Each flank of a patrol robot's chassis needs a cover over its flat frame wall, which has open windows, the largest 250 x 150 mm. Heights are from the ground and x from midway between the axles. Raised trim leaves room inside the corners (±283, 109), (±382, 145), (±382, 301) and (±279, 321), rounded to 22 mm at x ±382. At x ±210, height 165, an 86 mm round drive flange passes through the cover, and it moves 24 mm up and 8 mm down with the suspension. M5 screws enter the frame at (±185, 304), (±235, 304) and (±128, 122), and M4 screws at (±312, 298) and (±312, 135). It meets spray and stones from the wheels; 120 are needed a year.

The frame wall behind carries the loads, so this is only a skin. I cut it flat from 1 mm aluminium 5052 and powder coat it against spray. No folds are needed, because ten screws hold it against the wall.

The outline follows the trim with a 0.3 mm gap. Each drive flange gets an upright slot 89 mm wide and 121 mm high, centred at 173 mm. That leaves 1.5 mm round the flange at both ends of its travel, and a larger slot would only let in more dirt. Only 3.2 mm of sheet remains below each slot, which is acceptable with the frame wall behind it. The M5 screws get 5.5 mm holes and the M4 screws 4.5.

The model, in CadQuery:

```python
"""Side cover."""

import cadquery as cq

SIDES = (-1, 1)
CLEAR = {3: 3.4, 4: 4.5, 5: 5.5, 6: 6.6, 8: 9}  # clearance holes, ISO 273
PRINT_GAP = 0.3
WHEEL_X = 210
TYRE_R = 165
WHEEL_Z = TYRE_R
SLEEVE_FLANGE = (86, 10)
BUMP, DROOP, BUMP_RESERVE = 14, 8, 10  # the drive flange's travel up, down, and further up on hard bumps
CHASSIS_X, CHASSIS_TOP, CHASSIS_BOTTOM, NOSE_TOP, NOSE_BOTTOM, NOSE_R = 392, 331, 99, 309, 138, 32
COVER_X = 285
BEAD_W = 10
SIDE_T = 1
DECK_SCREWS = [(s * x, 304) for s in SIDES for x in (185, 235)]
WALL_SCREWS = [(s * 128, 122) for s in SIDES]
END_SCREWS = [(s * 312, z) for s in SIDES for z in (298, 135)]


def chassis_plate(thickness, less):
    """The chassis from the side, laid flat: y is the height from the ground."""
    half = [(COVER_X, CHASSIS_BOTTOM), (CHASSIS_X, NOSE_BOTTOM), (CHASSIS_X, NOSE_TOP), (COVER_X - 5, CHASSIS_TOP)]
    return (
        cq.Workplane("XY")
        .polyline(half + [(-x, z) for x, z in half[::-1]])
        .close()
        .offset2D(-less, "intersection")
        .extrude(thickness / 2, both=True)
        .edges("|Z and (<X or >X)")
        .fillet(NOSE_R - less)
    )


def make_side_cover():
    hubs = [(s * WHEEL_X, WHEEL_Z + (BUMP + BUMP_RESERVE - DROOP) / 2) for s in SIDES]
    return (
        chassis_plate(SIDE_T, BEAD_W + PRINT_GAP)
        .faces(">Z")
        .workplane(origin=(0, 0, 0))
        .tag("outside")
        .pushPoints(hubs)
        .slot2D(SLEEVE_FLANGE[0] + 3 + BUMP + BUMP_RESERVE + DROOP, SLEEVE_FLANGE[0] + 3, 90)
        .cutThruAll()
        .workplaneFromTagged("outside")
        .pushPoints(DECK_SCREWS + WALL_SCREWS)
        .hole(CLEAR[5])
        .workplaneFromTagged("outside")
        .pushPoints(END_SCREWS)
        .hole(CLEAR[4])
    )


result = make_side_cover()
```
